- Pivot pin on one side of a tilting ball launcher. It also carries the magnet by which a sensor reads the tilt.
- Datum: the pivot axis, measured outward from the launcher's middle.
- Launcher's side plate: from 36 to 40, centring hole 10.1, four tapped M3 holes on a 26 circle at 45°. Nothing may stand out inside the plate.
- Fixed frame plate begins at 54.
- Ball bearing 10 x 22 x 6 between 54 and 60; its inner ring slides on and needs a shoulder on the launcher's side.
- Magnet 6 x 2.5, its face at 63, turning with the launcher.
- Load: about 160 N across the pin, from a shot or a hard set-down. Swing 45°.
- 2,000 a year.

Strength hardly matters here: 160 N at the bearing's middle, 8 mm from the flange, gives 1.3 N m, or 6 MPa in the 13 mm neck. Alignment and the magnet set the shape.

The pin is turned from 7075-T6 bar. Being aluminium, it does not draw off the magnet's field as steel would.

A 10 mm pilot centres it in the side plate and stops 0.5 short of the inner face. A flange of 34 x 9 takes the four screws from outside, so no head reaches the ball's way. The 13 neck bridges the last 5 mm to the frame and forms the bearing's shoulder. The seat is 9.99, which lets the inner ring slide on.

The magnet is glued into a pocket of 6.1 x 2.5 in the end, which begins just beyond the bearing. Journal and pocket are turned in one chucking, so the magnet runs true.

The part in CadQuery (millimetres):

```python
"""Trunnion."""

import cadquery as cq

CLEAR = {3: 3.4, 4: 4.5, 5: 5.5}  # ISO 273, medium
CHEEK_X, CHEEK_T = 36, 4  # the launcher's side plate: inner face, thickness
TRUNNION_FLANGE, TRUNNION_BOLTS, TRUNNION_PILOT, TRUNNION_NECK = (34, 9), 26, 10, 13
PIVOT_BEARING = (10, 22, 6)  # 6900-2RS
BEARING_SLIP = 0.01
HOUSING_L = 9
UPRIGHT_X = 54

CHEEK_OUT = CHEEK_X + CHEEK_T
FLANGE_OUT = CHEEK_OUT + TRUNNION_FLANGE[1]
HOUSING_OUT = UPRIGHT_X + HOUSING_L
MAGNET = (6, 2.5)
flange = TRUNNION_FLANGE[0]
pocket = (MAGNET[0] + 0.1, MAGNET[1])

pilot, neck, seat, start = TRUNNION_PILOT / 2, TRUNNION_NECK / 2, (PIVOT_BEARING[0] - BEARING_SLIP) / 2, CHEEK_X + 0.5
pivot = (
    cq.Workplane("XZ")
    .polyline([
        (0, start), (pilot - 0.5, start), (pilot, start + 0.5), (pilot, CHEEK_OUT),
        (flange / 2, CHEEK_OUT), (flange / 2, FLANGE_OUT), (neck, FLANGE_OUT), (neck, UPRIGHT_X),
        (seat, UPRIGHT_X), (seat, HOUSING_OUT - 0.3), (seat - 0.3, HOUSING_OUT),
        (pocket[0] / 2, HOUSING_OUT), (pocket[0] / 2, HOUSING_OUT - pocket[1]), (0, HOUSING_OUT - pocket[1]),
    ])
    .close()
    .revolve(360, (0, 0, 0), (0, 1, 0))
    .copyWorkplane(cq.Workplane("XY", origin=(0, 0, FLANGE_OUT)))
    .polarArray(TRUNNION_BOLTS / 2, 45, 360, 4)
    .hole(CLEAR[3])
)

result = pivot
```
